Inside a rubber-insulated 15 kV T-connector (95 kV impulse), a layer at live voltage must enclose the metal parts, so that the air round them sees no field; 20,000 are needed a year. From the crossing of head axis x and leg axis y, it must touch a 30 mm rod that runs from x = −92 to 0 inside an insulating cone with its tip at x = −90, 41 mm across. It also has to admit from below a lug with a palm 35 mm wide at x = 0 to 8 and a 29 mm barrel on the leg's axis down to y = −102, then a 41.5 mm cable adapter with its nose at y = −105 and the cable's insulation ending at y = −110, while at the rear a socket tapers from 37.4 mm at x = 0 to 47 mm at x = 60, a live metal cup starts at x = 11.8, and the earthed skin is 66 mm across inside on the head and 65.5 mm on the leg.

This layer has to conduct, bond to the rubber injected over it and stretch over the rod, so it is conductive EPDM, injection moulded on three cores that draw out of front, rear and leg.

The rod's bore is 29.5 mm, 0.5 mm tight for sure contact, in a liner 33 mm outside. Round the barrel the bore is 38 mm and the outside 48 mm. That leaves 8.75 mm to the earthed skin and, away from the ends, a field at the screen of 95 / (24 × ln(32.75/24)) = 12.7 kV/mm.

The leg runs to y = −117, 7 mm past the end of the cable's insulation. The rear end, at x = 17, overlaps the live cup. Fields crowd at ends, so these two are rounded 2.3 mm outside and 1 mm at the bores.

Towards the palm the chamber narrows as a funnel to a 10 mm slot, which guides the 8 mm palm to its place.

The part in FreeCAD (millimetres):

```python
"""Inner screen. Its ends curve away from their bores: no live edge lies on a greased joint, and the rod has a lead-in."""

import math

import FreeCAD as App
import Part
from FreeCAD import Vector

BODY_D, HEIGHT, SPACING = 71, 242, 100
SHOULDER_X = -40
REAR_X = SHOULDER_X + SPACING  # stacked bodies meet face to face, with no air between
CONE_L = 50
CONE_TIP_D = 41
CONE_ROOT_D = 49
TIP_X = SHOULDER_X - CONE_L
SQUEEZE, LIGHT_SQUEEZE = 2, 0.5  # each rubber seat is this much smaller across than what enters it
MOUTH_Y = BODY_D / 2 - HEIGHT
LEG_BORE = 41
SCREEN_HEAD_D, SCREEN_LEG_D, LINER_D = 48.5, 48, 33
SCREEN_R, SCREEN_BORE_R, SCREEN_BLEND = 2.3, 1, 4
SCREEN_FRONT_X, SCREEN_REAR_X, SCREEN_END_Y, NECK_X = -20, 17, -117, 7
CHAMBER_D, CHAMBER_Y, SLOT_FRONT_Y, SLOT_REAR_Y, PALM_PLAY = 38, -54, -20, -28, 2
SEAT_Y = -105
PALM_T = 8
ROD_D = 30

ORIGIN, X_AXIS, Y_AXIS = Vector(0, 0, 0), Vector(1, 0, 0), Vector(0, 1, 0)


def outline(*corners):
    """A closed section; a corner's third number is its radius."""
    points = [Vector(corner[0], corner[1], 0) for corner in corners]
    bends = []
    for i, corner in enumerate(corners):
        point = points[i]
        if len(corner) < 3:
            bends.append([point])
            continue
        radius = corner[2]
        back = (points[i - 1] - point).normalize()
        ahead = (points[(i + 1) % len(points)] - point).normalize()
        half = back.getAngle(ahead) / 2
        start = point + back * (radius / math.tan(half))
        middle = point + (back + ahead).normalize() * (radius / math.sin(half) - radius)
        end = point + ahead * (radius / math.tan(half))
        bends.append([start, middle, end])
    edges = []
    for i, bend in enumerate(bends):
        edges.append(Part.LineSegment(bends[i - 1][-1], bend[0]).toShape())
        if len(bend) == 3:
            edges.append(Part.Arc(*bend).toShape())
    return Part.Face(Part.Wire(edges))


def cone_r(x):
    """Radius of the plug, or of the next connector's cone, where it lies in the socket."""
    return (CONE_TIP_D + (CONE_ROOT_D - CONE_TIP_D) * (x - SPACING - TIP_X) / CONE_L) / 2


def socket_r(x):
    return cone_r(x) - SQUEEZE / 2


def screen_skin():
    """The inner screen's outside; the leg narrows with the funnel, and so keeps clear of the socket's taper."""
    head, leg, liner = SCREEN_HEAD_D / 2, SCREEN_LEG_D / 2, LINER_D / 2
    section = outline((0, 0), (0, SCREEN_END_Y), (leg, SCREEN_END_Y, SCREEN_R), (leg, 0))
    # the seam lies at +z, clear of the slanted flanks
    skin = section.rotated(ORIGIN, Y_AXIS, -90).revolve(ORIGIN, Y_AXIS, 360)
    wide_x, wide_y = NECK_X + 3 * (leg - NECK_X), 3 * CHAMBER_Y
    flanks = outline((-NECK_X, 0), (-wide_x, wide_y), (wide_x, wide_y), (NECK_X, 0))
    flanks.translate(Vector(0, 0, -SCREEN_LEG_D))
    skin = skin.common(flanks.extrude(Vector(0, 0, 2 * SCREEN_LEG_D)))
    skin = skin.makeFillet(SCREEN_BLEND, [e for e in skin.Edges if isinstance(e.Curve, Part.Ellipse)])
    barrel = outline((TIP_X, 0), (SCREEN_REAR_X, 0), (SCREEN_REAR_X, head, SCREEN_R), (SCREEN_FRONT_X, head, SCREEN_BLEND),
                     (SCREEN_FRONT_X, liner, SCREEN_R), (TIP_X, liner)).revolve(ORIGIN, X_AXIS, 360)
    return skin.fuse(barrel).removeSplitter()


def rod_bore(d=ROD_D - LIGHT_SQUEEZE):
    return Part.makeCylinder(d / 2, -TIP_X, Vector(TIP_X, 0, 0), X_AXIS)


def socket_bore():
    """The palm bears on its floor, so the nut draws the body home."""
    return outline((0, 0), (REAR_X, 0), (REAR_X, socket_r(REAR_X)), (0, socket_r(0))).revolve(ORIGIN, X_AXIS, 360)


def leg_bore():
    """The barrel's chamber, which narrows as a funnel to the palm's slot, and the adapter's seat."""
    chamber, slot = CHAMBER_D / 2, PALM_T + PALM_PLAY
    bore = outline((0, 0), (0, MOUTH_Y), (LEG_BORE / 2, MOUTH_Y), (LEG_BORE / 2, SEAT_Y),
                   (chamber, SEAT_Y), (chamber, 0)).revolve(ORIGIN, Y_AXIS, 360)
    funnel = outline((0, 0), (0, SLOT_FRONT_Y), (-LEG_BORE / 2, CHAMBER_Y), (-LEG_BORE, MOUTH_Y),
                     (LEG_BORE, MOUTH_Y), (LEG_BORE / 2, CHAMBER_Y), (slot, SLOT_REAR_Y), (slot, 0))
    funnel.translate(Vector(0, 0, -LEG_BORE))
    return bore.common(funnel.extrude(Vector(0, 0, 2 * LEG_BORE)))


screen = screen_skin().cut([rod_bore(), socket_bore(), leg_bore()]).removeSplitter()

# centre and radius of each bore's mouth
mouths = [
    (Vector(TIP_X, 0, 0), (ROD_D - LIGHT_SQUEEZE) / 2),
    (Vector(SCREEN_REAR_X, 0, 0), socket_r(SCREEN_REAR_X)),
    (Vector(0, SCREEN_END_Y, 0), LEG_BORE / 2),
]
rims = [
    e for e in screen.Edges
    if isinstance(e.Curve, Part.Circle)
    and any((e.Curve.Center - centre).Length < 1e-3 and abs(e.Curve.Radius - radius) < 1e-3 for centre, radius in mouths)
]
screen = screen.makeFillet(SCREEN_BORE_R, rims)

result = screen
Part.show(result)
```
